A drone rotor turns at up to 3,900 rpm on this shaft and pulls upward with as much as 470 N. Heights start at the underside of the lower bearing.

Two 6003 bearings, 17 mm bore and 10 mm wide, sit at 0 to 10 and 28 to 38. The rotor's aluminium bell has a 17.00 mm bore from 39 to 52 and must be held rigidly, square to the shaft. Its top is a neck 24 mm across, and the propeller hub is later slipped down over that neck from above. The shaft goes in from the top; a standard 17 x 1 circlip closes the stack under the lower bearing. Motor torque goes from bell to hub directly, not through the shaft. The place is wet and dusty. We make 800 a year.

With no torque to carry, stiffness, fits and corrosion matter more than strength, so 303 stainless is enough. It is turned, and the diameters are then ground.

The lift needs a positive path. A 23 mm head, 3 mm thick, sits on top of the bell's neck, so the bell pushes up on the head rather than sliding on its press fit. The head is smaller than the 24 mm neck, and the hub still passes over it. At the other end a 16.2 mm groove, 1.1 mm wide, holds the circlip under the lower bearing.

The bearing length is 17.006 mm, a k5 fit. From just inside the bell it grows to 17.05 mm, which gives 0.05 mm of press over about 12 mm of length and holds the bell square. The journal is only 0.006 mm over the bell's bore, so the shaft's lower part goes through with light pressure.

The model, in build123d:

```python
"""Motor shaft, upright. The underside of the lower bearing, where the brief's heights start, is at z = 58."""

from build123d import *

BEARING_BORE = 17
BEARING_Z = (58, 86)
CEILING = 97
SHAFT_HEAD_D, SHAFT_HEAD_T, SHAFT_END, CIRCLIP_GROOVE, CIRCLIP_SLOT = 23, 3, 54.5, 16.2, 1.1  # DIN 471 17 x 1
NAVE_TOP = 110
JOURNAL_R, BELL_SEAT_R = BEARING_BORE / 2 + 0.003, BEARING_BORE / 2 + 0.025  # ground: k5, and a press fit
SHAFT_OUTSIDE = [(SHAFT_END, JOURNAL_R - 0.5), (SHAFT_END + 0.5, JOURNAL_R), (BEARING_Z[0] - CIRCLIP_SLOT, JOURNAL_R), (BEARING_Z[0] - CIRCLIP_SLOT, CIRCLIP_GROOVE / 2),
                 (BEARING_Z[0], CIRCLIP_GROOVE / 2), (BEARING_Z[0], JOURNAL_R), (CEILING, JOURNAL_R), (CEILING + 0.5, BELL_SEAT_R),
                 (NAVE_TOP, BELL_SEAT_R), (NAVE_TOP, SHAFT_HEAD_D / 2), (NAVE_TOP + SHAFT_HEAD_T - 0.5, SHAFT_HEAD_D / 2), (NAVE_TOP + SHAFT_HEAD_T, SHAFT_HEAD_D / 2 - 0.5)]
outside = SHAFT_OUTSIDE
inside = None
axis = Axis.Z

inside = inside or [(outside[0][0], 0), (outside[-1][0], 0)]
plane = Plane.XY if axis == Axis.X else Plane.ZX
with BuildPart() as body:
    with BuildSketch(plane):
        with BuildLine():
            Polyline(*outside, *inside[::-1], close=True)
        make_face()
    revolve(axis=axis)

result = body.part
```
